- Makes a robot's eye glow evenly red; 100 a year.
- Datum: centre of the eye's arc, on the outer face of the trunk's 2 mm front wall.
- The opening is a circle of 8 mm radius, cut flat 2.3 mm above the centre.
- Behind it the wall has a rebate 0.8 mm deep, which follows the arc 1.15 mm farther out and has the same flat top.
- One small red LED shines down from a circuit board. The board's underside is 2.7 mm above the centre, and the LED sits 2 mm behind the outer face.
- Over the middle of the flat top, a pocket in the back of the wall makes room for the LED and the board's edge. It is 7.2 mm wide and ends 0.9 mm behind the outer face.
- Put in from inside the trunk, once, before anything else.
- Indoor use; it is touched but carries no load.

The LED shines onto the upper edge, not the back, so the piece must carry light downward and scatter it. Translucent red PLA does both. It is printed solid, since the pattern of a sparse infill would show.

The plate is 2 mm thick in all. Its front part follows the opening with 0.15 mm play and stops 0.3 mm behind the outer face, with a 0.3 mm chamfer.

A flange 1.1 mm thick follows the arc 1 mm beyond the opening. It lies in the rebate, keeps the lens from falling out forward and gives the glue its area. Glue alone resists a push inward, which is enough for a touch.

The flange ends 1.8 mm above the centre, lower than the front part. That leaves 0.9 mm under the board for the LED, directly over the flange's edge. The flange goes on the print bed.

CAD program (CadQuery, mm):

```python
"""Eye lens. Translucent red plate that spreads the light of the LED over its upper edge; its flange is glued into the back of the face.

The centre of the eye's arc, on the wall's outer face, is at (0, -31, 93.7); the front looks toward -y, and z is up."""

import math

import cadquery as cq

WALL = 2
BODY_D = 62  # depth
FACE_Y = -BODY_D / 2
EYE_D = 16
EYE_Z = 93.7
EYE_TOP_Z = 96
LENS_T, LENS_SET, LENS_PLAY, LENS_FLANGE, LENS_REBATE, LENS_TOP_Z = 2, 0.3, 0.15, 1, 0.8, 95.5


def eye_plate(y, grow, top_z, length):
    """Plate with the eye's outline, from y toward the front; a negative length goes toward the back."""
    r = EYE_D / 2 + grow
    top = top_z - EYE_Z
    half_width = math.sqrt(r**2 - top**2)
    return (
        cq.Workplane("XZ", origin=(0, y, EYE_Z))
        .moveTo(-half_width, top)
        .threePointArc((0, -r), (half_width, top))
        .close()
        .extrude(length)
        .edges("|Y")
        .fillet(1)
    )


front_y, flange_y = FACE_Y + LENS_SET, FACE_Y + WALL - LENS_REBATE
lens = (
    eye_plate(flange_y, -LENS_PLAY, EYE_TOP_Z - LENS_PLAY, flange_y - front_y)
    .faces("<Y")
    .edges()
    .chamfer(LENS_SET)
)
flange = eye_plate(flange_y, LENS_FLANGE, LENS_TOP_Z, flange_y - front_y - LENS_T)

result = lens.union(flange)
```
